Drive wheel for a palm-sized toy, two on each, 400,000 a year. It should look like a spoked wheel from outside.

Measure from the wheel's inner face, outward positive. The 1.5 mm steel axle ends at +4.4 mm; its end is knurled, with crests 0.1 mm larger. The wheel must stay on it without a screw. The gearbox ends at -2.0 and doesn't turn.

A soft tyre is stretched on, 6 mm wide with a 12.3 mm bore. In the middle of the bore it has a groove, 0.25 deep and 1.5 wide at the bore, with sloping sides. The tyre must not walk off sideways.

The motor gives at most 2 mN m at the axle. When a child leans on the toy, the wheel takes 21 N upward at its mid-width. Indoor use, on paper.

A press fit on the knurl does without a fastener. The bore is 1.48 mm and its floor stops on the axle's end, which sets the wheel's place. To lengthen the grip I run the hub 1.8 mm inboard of the rim, 0.2 mm short of the gearbox. That gives 6.2 mm of bore. At 2 mN m the knurl has to pass only 2 / 0.75 = 2.7 N.

The rim is 12.6 mm across, so the tyre is stretched by 0.3 mm, and a 0.25 mm ridge round its middle sits in the tyre's groove and keeps it from walking. The rim's wall is about 1 mm.

Five spokes carry the load from rim to hub. They are T-shaped: a 2 mm wide face for the look, and a narrower web behind it for stiffness without a thick lump. The wheel is injection moulded in ABS. The mould parts round the ridge, which frees its two sloping sides.

CAD program (OpenSCAD, mm):

```openscad
// Wheel.

$fn = 96;

DRAFT = 0.7;
TYRE_BEAD = 0.25;
KNURL_PRESS = 0.02;  // under the knurls of the half axles, whose crests stand 0.1 larger and aren't drawn
LEAD_IN = 0.3;
RIM_D = 12.6;
RIM_CHAMFER = 0.2;
WHEEL_W = 6;
WHEEL_X = 16;
SPOKES = 5;
HUB_D = 3.9;
AXLE_D = 1.5;
AXLE_LENGTH = 20;
AXLE_X = 0.4;
HUB_REACH = 1.8;
eps = 0.01;

// A round post or hole that narrows by its draft along the way.
// "over" carries its start further back on the same slope.
module rod(length, d, draft = 0, over = 0) {
    translate([0, 0, -over])
        cylinder(h = length + over,
                 r1 = d / 2 + over * tan(draft),
                 r2 = d / 2 - length * tan(draft));
}

// The hole for a tapping screw or a pin, with its lead-in.
module pilot(length, d, draft = DRAFT, lead = LEAD_IN) {
    rod(length, d, draft, over = eps);
    rod(1.5 * lead, d + 2 * lead, 45, over = eps);
}

// A block that narrows by its draft from z0 to z1.
// "over" carries its foot further back on the same slope.
module slab(x0, x1, y0, y1, z0, z1, draft = 0, over = 0) {
    h = abs(z1 - z0) + over;
    lean = h * tan(draft);
    dx = x1 - x0 + 2 * over * tan(draft);
    dy = y1 - y0 + 2 * over * tan(draft);
    translate([(x0 + x1) / 2, (y0 + y1) / 2, z0])
        mirror([0, 0, z1 < z0 ? 1 : 0])
            translate([0, 0, -over])
                linear_extrude(height = h, scale = [1 - 2 * lean / dx, 1 - 2 * lean / dy])
                    square([dx, dy], center = true);
}

// The ring round the rim that keeps the tyre on.
module bead(d) {
    translate([0, 0, WHEEL_W / 2])
        for (side = [0, 1])
            mirror([0, 0, side])
                rod(0.8, d + 2 * TYRE_BEAD, 18);
}

module rim() {
    r = RIM_D / 2;
    c = RIM_CHAMFER;
    difference() {
        union() {
            rotate_extrude()
                polygon([[0, 0], [r - c, 0], [r, c], [r, WHEEL_W - c], [r - c, WHEEL_W], [0, WHEEL_W]]);
            bead(RIM_D);
        }
        rod(WHEEL_W + eps, RIM_D - 2, 1, over = eps);
    }
}

module hub() {
    translate([0, 0, WHEEL_W])
        mirror([0, 0, 1])
            rod(WHEEL_W + HUB_REACH, HUB_D, DRAFT);
}

module spoke() {
    difference() {
        union() {
            slab(1.2, RIM_D / 2 - 0.7, -1, 1, WHEEL_W - 1.9, WHEEL_W - 0.5);
            slab(1.2, RIM_D / 2 - 0.7, -0.55, 0.55, WHEEL_W - 1.9, 1, 1);
        }
        slab(2.4, RIM_D / 2 - 1.3, -0.4, 0.4, WHEEL_W - 0.5, WHEEL_W - 0.9, 20, over = eps);
    }
}

difference() {
    union() {
        rim();
        hub();
        for (k = [0 : SPOKES - 1])
            rotate([0, 0, k * 360 / SPOKES])
                spoke();
    }
    // The bore's floor stops on the axle's end
    translate([0, 0, -HUB_REACH])
        pilot(AXLE_X + AXLE_LENGTH - WHEEL_X + HUB_REACH, AXLE_D - KNURL_PRESS, 0);
}
```
